This is the headsail of an unmanned one-metre sloop. It has to tack by itself, so it may touch nothing on its way across, even when it streams out flat. Within that limit, make it as large as is sensible.

Datum: the pin at the forestay's foot.

- The forestay is a 1 mm wire that leans aft at 13.4°. Between its end fittings 1,350 mm are bare. The sail turns on it, 85° to each side, and its halyard needs some length above the head.
- The mast stands upright, with its front face 324 mm aft. A boom fitting reaches 5.5 mm further forward, up to 41 mm above the datum.
- Shrouds stand 328 mm aft and 66 mm to each side.
- The deck lies 7 mm below the datum and falls aft at 2.9°.
- Lashing, halyard and two sheets tie to eyelets with a 3.4 mm barrel. A sheet pulls up to 28 N.
- Corner patches are designed separately.

The flat, streaming sail decides the outline. Measured square to the forestay, the clew lies 284 mm back, where the mast's face is 312 mm away. At the leech's lower corner that leaves about 26 mm to the leaning line of the mast, and about 20 to the boom fitting. The leech is hollowed by 1 mm between clew and head.

The luff is 1,212 mm long, which leaves 138 mm of bare wire for the halyard. With a head 14 mm wide the area comes to (284 + 14) / 2 × 1,212 = 0.18 m².

I cut it flat from 0.35 mm sailcloth with a laser. The luff is turned back and stitched into a hem of 0.7 mm inside radius, so it turns freely on the 1 mm wire and needs no hanks that could snag. Behind a flat strip along the luff, the wind gives it its belly.

Each corner has a 3.4 mm hole for its eyelet. The foot rises toward the clew, which keeps it off the deck.

CAD program (build123d, mm):

```python
"""Jib, drawn with the belly that the wind gives it.

The origin is the luff's foot, 12 mm up the forestay from the pin at its foot; x runs aft, square to the stay, and y up along it.
"""

import math
from build123d import *

MAST_HEEL = 400
MAST_L = 1600
MAST_TOP = MAST_HEEL + MAST_L
CLOTH = 0.35
JIB_R = 60
JIB_SWEEP = 140
JIB_SKEW = 6.5
JIB_LUFF_FLAT = 12
JIB_LUFF = 1212
JIB_HEAD_W = 14
JIB_CLEW, JIB_HOLLOW = (261, 110), 3  # clew and leech pass ahead of mast and shrouds, even with the cloth flat
HEM_R, HEM_FLAP, EYELET_HOLE = 0.7, 20, 3.4
TACK_EYELET = (8.5, 11)
HEAD_EYELET = (9.5, -8)
sin, cos, tan = (lambda a, f=f: f(math.radians(a)) for f in (math.sin, math.cos, math.tan))


def belly(u, radius, sweep_):
    """The cloth's own frame at girth u."""
    turn = min(max(u / (radius - CLOTH / 2), 0), math.radians(sweep_))
    rest = u - turn * (radius - CLOTH / 2)
    return Location((radius * math.sin(turn), 0, radius * (1 - math.cos(turn))), (0, -math.degrees(turn), 0)) * Pos(rest, 0, 0)


def belly_end(radius, sweep_):
    return math.radians(sweep_) * (radius - CLOTH / 2)


def cloth(breaks, low, high, radius, sweep_):
    """The belly's section, extruded, and trimmed to the edges low(u) and high(u), which run smooth from break to break."""
    at = lambda u, y, z: (belly(u, radius, sweep_) * Pos(0, y, z)).position
    section = lambda u: Wire.make_polygon([at(u, low(u), -2), at(u, high(u), -2), at(u, high(u), 2), at(u, low(u), 2)])
    strips = [Shell.make_loft([section(start + (end - start) * k / 16) for k in range(17)]) for start, end in zip(breaks, breaks[1:])]
    outline = Solid(Shell([Face(section(breaks[0])), Face(section(breaks[-1])), *(face for strip in strips for face in strip.faces())]))
    start, bent, end = min(breaks[0], 0) - 5, belly_end(radius, sweep_), max(breaks[-1], belly_end(radius, sweep_)) + 5
    edges = [Edge.make_line(at(u, 0, 0), at(u, 0, CLOTH)) for u in (start, end)]
    for z in (0, CLOTH):
        edges += [Edge.make_line(at(start, 0, z), at(0, 0, z)), Edge.make_three_point_arc(*(at(u, 0, z) for u in (0, bent / 2, bent))), Edge.make_line(at(bent, 0, z), at(end, 0, z))]
    with BuildPart() as part:
        extrude(Pos(0, -100, 0) * Face(Wire(edges)), amount=MAST_TOP + 200, dir=(0, 1, 0))
        add(outline, mode=Mode.INTERSECT)
    return part.part


def flap_length(radius, flap):
    return (radius * (1 + cos(flap)) - 0.05) / sin(flap)


def sleeve(radius, flap, flat, start, end):
    """The luff, turned back round the forestay at x = 0 and stitched down."""
    centre, out, run = Vector(0, CLOTH + radius), Vector(sin(flap), cos(flap)), Vector(cos(flap), -sin(flap)) * flap_length(radius, flap)
    inner, outer = centre + out * radius, centre + out * (radius + CLOTH)
    with BuildPart() as part:
        with BuildSketch(Plane.XZ.offset(-end)):
            with BuildLine():
                Polyline((0, 0), (flat, 0), (flat, CLOTH), (0, CLOTH))
                ThreePointArc((0, CLOTH), centre - Vector(radius, 0), inner)
                Polyline(inner, inner + run, outer + run, outer)
                ThreePointArc(outer, centre - Vector(radius + CLOTH, 0), (0, 0))
            make_face()
        extrude(amount=end - start, dir=(0, -1, 0))
    return part.part


JIB_BELLY = Location((JIB_LUFF_FLAT, 0, 0), (0, 0, -JIB_SKEW))  # the belly opens upward from the luff
JIB_TACK, JIB_HEAD = ((JIB_BELLY.inverse() * Pos(x, y, 0)).position for x, y in ((0, 0), (JIB_HEAD_W, JIB_LUFF)))
JIB_CLEW_H, JIB_EYELET = 4, (-8, 3)
LUFF_EYELETS = (TACK_EYELET, (HEAD_EYELET[0], JIB_LUFF + HEAD_EYELET[1]))


def jib_foot(u):
    return JIB_TACK.Y + (JIB_CLEW[1] - JIB_TACK.Y) * (u - JIB_TACK.X) / (JIB_CLEW[0] - JIB_TACK.X)


def jib_leech(u):
    f = (JIB_CLEW[0] - u) / (JIB_CLEW[0] - JIB_HEAD.X)
    return JIB_CLEW[1] + JIB_CLEW_H + (JIB_HEAD.Y - JIB_CLEW[1] - JIB_CLEW_H) * f - JIB_HOLLOW * 4 * f * (1 - f)


def jib_point(u, v):
    return (JIB_BELLY * Pos(u, v, 0)).position


JIB_CORNER = JIB_BELLY * belly(JIB_CLEW[0], JIB_R, JIB_SWEEP) * Pos(0, JIB_CLEW[1], 0)

with BuildPart() as sail:
    with BuildSketch():
        with BuildLine():
            leech = Spline([jib_point(u, jib_leech(u)) for u in (JIB_HEAD.X * k / 4 for k in range(5))])
            Polyline(leech @ 1, (1, JIB_LUFF), (1, 0), jib_point(0, jib_foot(0)), leech @ 0)
        make_face()
    extrude(amount=CLOTH, dir=(0, 0, 1))
    add(sleeve(HEM_R, HEM_FLAP, 1, 0, JIB_LUFF))
    add(JIB_BELLY * cloth((0, JIB_CLEW[0]), jib_foot, jib_leech, JIB_R, JIB_SWEEP))
    with Locations(JIB_CORNER * Pos(*JIB_EYELET, 0), *LUFF_EYELETS):
        Cylinder(EYELET_HOLE / 2, 2, mode=Mode.SUBTRACT)

result = sail.part
```
